A pouch cell in a small flying toy must not rattle, yet its soft case must not be dented.

- The cell is 17 wide, 27 long and 7 thick, and lies in a pocket 8.4 deep between a flat ceiling and a screwed door.
- The ceiling has two air windows, 10 wide. Between them runs a solid web 5 mm long in the cell's lengthwise direction, centred on the cell. Outside the windows the ceiling is solid.
- This part fills the remaining 1.4 mm above the cell and presses it on the door.
- The cell may swell slightly with age.
- It must stay in place while the cell is inserted from below.
- 300,000 a year.

Foam presses gently and goes on pressing as the cell swells. A strip 2 mm thick in the 1.4 mm gap is squeezed by 0.6, or 30%, which leaves travel in both directions.

It is 4 mm long, so it bears on the 5 mm web and leaves both air windows clear. Its 14 mm width spreads the force over most of the cell's breadth but stays off the rounded edges.

The strip is self-adhesive and goes on the cell first, so the two enter the pocket together. Corners of 1 mm radius are less apt to peel. A steel-rule die cuts the outline from sheet in one stroke.

CAD program (build123d, mm):

```python
"""Cell pad."""

from build123d import *

FOAM_W = 14
FOAM_L = 4
FOAM_T = 2
FOAM_CORNER = 1

with BuildPart() as pad:
    with BuildSketch():
        RectangleRounded(FOAM_W, FOAM_L, FOAM_CORNER)
    extrude(amount=FOAM_T)

result = pad.part
```
